A small hinged lid clamps an optical fibre and is held shut by a magnet in the base below; this part is what the magnet pulls on, with about 8.5 N. Take x from the clamp's middle, y from the middle of its pressing shoe toward the free end, and z from the magnet's top. The magnet's face is 10 × 3 mm, centred at y = 8.6. The lid's underside is at z = 2.5, with clear holes for M2 screws at (±3.4, 8) whose heads seat at z = 4.3. From y = 4.3 inward, a skirt of the lid hangs down to z = -1.3. The shoe has a lug 3 mm wide, reaching y = 5.2, that must come to rest at z = 2.5. To open the lid, a hook pushes up with about 5 N from below, anywhere within x = ±2.6 and y = 12.3 to 14.9, where its stem rises. The lid is 14.6 mm wide. Damp outdoor air; 16,000 a year.

It must be magnetic and not rust, so I choose 430 stainless steel, blanked from 2.5 mm sheet, which fills the space between magnet and lid. The edges are tumbled, as fibres and fingers pass close by.

The main plate is 14 mm wide and runs from y = 4.5 to 11, covering the whole magnet. Its inner edge lies 0.7 mm under the shoe's lug and so stops the shoe without another part. It stays 0.2 mm clear of the lid's skirt. A tail 7 mm wide runs on to y = 14.3. The hook gets 2 mm of overlap on it, at any sideways place.

The M2 threads are tapped in the plate itself, which saves nuts. A 4 mm screw passes 1.8 mm of lid and engages 2.2 mm, over five turns, and its end stays 0.3 mm short of the magnet.

The model, in FreeCAD:

```python
"""Keeper."""

import FreeCAD as App
import Part
from FreeCAD import Vector

KEEPER_SCREWS = [(-3.4, 8), (3.4, 8)]
KEEPER_T = 2.5
KEEPER_HALF = [(7, 4.5), (7, 11), (3.5, 11), (3.5, 14.3)]


def sym(half):
    """The whole outline from its right half."""
    return [*half, *((-u, v) for u, v in reversed(half))]


points = [Vector(x, y, 0) for x, y in sym(KEEPER_HALF)]
outline = Part.makePolygon(points + points[:1])
keeper = Part.Face(outline).extrude(Vector(0, 0, KEEPER_T))

upright = [e for e in keeper.Edges if e.BoundBox.ZLength > KEEPER_T / 2]
keeper = keeper.makeFillet(1, upright)

holes = [Part.makeCylinder(1, KEEPER_T + 2, Vector(x, y, -1)) for x, y in KEEPER_SCREWS]
keeper = keeper.cut(holes)

result = keeper
Part.show(result)
```
